- 400 a year, two in each machine.
- The pin joins a gas strut to the arm of a cabinet door, and the strut's eye swings on it by a little over 100 degrees each time the door is opened.
- All distances are from the arm's outer face.
- Arm: aluminium plate 10 mm thick, with an M6 thread right through. Nothing may stand out on its inner face.
- Strut eye: 6 mm thick, bore 6.1 mm, its middle at 21 mm. It must not come off, but has to be removable when the strut is replaced.
- A fixed side wall begins at 30.5 mm.
- Load: 150 N from the strut, square to the pin; allow 200 N when it is compressed.
- Indoors, dry.

The strut pushes 21 mm out from the arm: 200 x 21 = 4,200 N mm. An M6 thread relief of 4.6 mm can't carry that in bending, so a 10 mm shoulder is drawn hard against the arm. To keep its whole face in contact takes about 4,200 / 1.7 = 2,500 N of preload, or some 3 N m. A 3 mm cross hole takes the bar for tightening.

The shoulder is 17.8 mm long and the journal 5.95 mm in diameter, for the 6.1 mm eye. A groove at 24.2 mm takes a standard clip, which comes off for service. That leaves the eye 0.2 mm of play on each side.

The pin ends at 26.8 mm, clear of the side wall, and its thread is 10 mm long, so it ends flush with the arm. It is turned from 303 stainless, which cuts freely, and passivated.

The model, in CadQuery:

```python
"""Lever pin."""

import cadquery as cq

ARM_X = 382.5
ARM_T = 10
STRUT_X = 413.5

reach = STRUT_X - ARM_X - ARM_T - 3.2

# threaded end from its shoulder at z = 0, with relief and chamfer
m, pitch, length = 6, 1, ARM_T
root, relief = round(m - 1.4 * pitch, 1), 1.5

# (diameter, z) points
profile = [
    (0, reach + 9), (5, reach + 9), (5.95, reach + 8.5),
    (5.95, reach + 7.15), (5, reach + 7.15), (5, reach + 6.4), (5.95, reach + 6.4),
    (5.95, reach), (10, reach), (10, 0),
    (root, 0), (root, -relief), (m, -relief), (m, -length + 0.5), (m - 1, -length), (0, -length),
]

pin = (
    cq.Workplane("XZ")
    .polyline([(d / 2, z) for d, z in profile])
    .close()
    .revolve(360, (0, 0, 0), (0, 1, 0))
)

# Takes the bar by which a round piece is tightened.
tommy_hole = cq.Workplane("XZ").center(0, reach - 3).circle(3 / 2).extrude(6, both=True)

result = pin.cut(tommy_hole)
```
